- One of two side arms that join a camera's shelf to the ends of a tilt shaft.
- Datum: shaft axis, z up with the camera level.
- The shaft's end is 25 mm across, with four M4 threads on 12 x 12 mm and two 3 mm dowels at z ±9, standing 3 mm out.
- The shelf's edge meets the inner face from z 52 to 60, with M4 threads at x −22, 0 and 22, z 56.
- A fixed 4 mm pin, 26 mm straight above the axis, reaches 2.5 mm past the inner face. It must stop the tilt at 45° each way.
- Torque at the stop: 3.6 N m.
- Outdoors, in rain.
- 100 a year; left and right should be interchangeable.

The stop is built into the plate. A pocket in the inner face, 40.8 mm long, lets the pin travel until it meets one end: 26 x sin 45° + 2 = 20.4 mm from the middle. The pocket is 3.5 mm deep, 1 mm more than the pin needs, and starts at z 14, clear of the shaft's end. The pocket's end wall is square to its length, so the pin's push acts 26 x cos 45° = 18.4 mm from the axis: at 3.6 N m it is 196 N. The round pin meets the flat wall along a line 2.5 mm long, where the 5052 yields a little. At its hardness, some 590 MPa, a strip 0.13 mm wide bears the load, so the dent is only about 0.001 mm deep and the stop's angle holds.

The plate is 6 mm 5052, which leaves 2.5 mm behind the pocket. A 68 mm disc round the shaft runs up into a straight tab that ends at z 66, above the shelf's screws. The dowels take the torque, about 200 N each, and share the pin's push, 98 N each, so the screws only clamp. The two add up on the upper dowel: about 300 N, or 33 MPa in its hole.

Laser cutting gives the outline; pocket and dowel holes are machined. It is symmetrical about z, so one part fits both sides.

CAD program (FreeCAD, mm):

```python
"""Tilt cheek, about the shaft's axis. Here y is the brief's z, and z runs outward from the inner face.
The ends of the pocket in that face meet the fixed stop pin."""

import math
import FreeCAD as App
import Part
from FreeCAD import Vector


def grid(across, along, centre=(0, 0)):
    """The four corners of a hole pattern."""
    return [(centre[0] + i * across / 2, centre[1] + k * along / 2) for i in (-1, 1) for k in (-1, 1)]


CLEAR = {3: 3.4, 4: 4.5, 5: 5.5, 6: 6.6, 8: 9, 10: 11, 12: 13, 16: 17}  # clearance holes
TILT_RANGE = 45
STOP_PIN_R, STOP_PIN_D, STOP_POCKET_Z, CHEEK_POCKET, CHEEK_DOWELS = 26, 4, (14, 30), 3.5, [(0, -9), (0, 9)]
CHEEK_T = 6
CHEEK_W = 68
CHEEK_SCREWS = grid(12, 12)
SHELF_Z = 52
SHELF_T = 8
HOOD_SCREWS = (-22, 0, 22)


def drill(shape, d, z0, z1, at=((0, 0),)):
    return shape.cut([Part.makeCylinder(d / 2, z1 - z0, Vector(x, y, z0)) for x, y in at])


def pad(width, length, radius, z0, z1, centre=(0, 0)):
    """A rectangle with round corners, extruded."""
    corner = Vector(centre[0] - width / 2, centre[1] - length / 2, z0)
    box = Part.makeBox(width, length, z1 - z0, corner)
    return box.makeFillet(radius, [e for e in box.Edges if e.BoundBox.ZLength > (z1 - z0) / 2])


HOOD_HOLES = [(x, SHELF_Z + SHELF_T / 2) for x in HOOD_SCREWS]

low, high = STOP_POCKET_Z
half, top = CHEEK_W / 2, SHELF_Z + 14

left, right = Vector(-half, 0, 0), Vector(half, 0, 0)
top_right, top_left = Vector(half, top, 0), Vector(-half, top, 0)
profile = Part.Wire([
    Part.Arc(left, Vector(0, -half, 0), right).toShape(),
    Part.LineSegment(right, top_right).toShape(),
    Part.LineSegment(top_right, top_left).toShape(),
    Part.LineSegment(top_left, left).toShape(),
])
cheek = Part.Face(profile).extrude(Vector(0, 0, CHEEK_T))
cheek = cheek.makeFillet(3, [e for e in cheek.Edges
                             if e.BoundBox.ZLength > CHEEK_T / 2 and e.CenterOfMass.y > top - 0.01])

cheek = drill(cheek, CLEAR[4], 0, CHEEK_T, CHEEK_SCREWS + HOOD_HOLES)
cheek = drill(cheek, 3.1, 0, CHEEK_POCKET, CHEEK_DOWELS)
cheek = cheek.cut(pad(2 * STOP_PIN_R * math.sin(math.radians(TILT_RANGE)) + STOP_PIN_D, high - low, 3.5,
                      0, CHEEK_POCKET, (0, (low + high) / 2)))

result = cheek
Part.show(result)
```
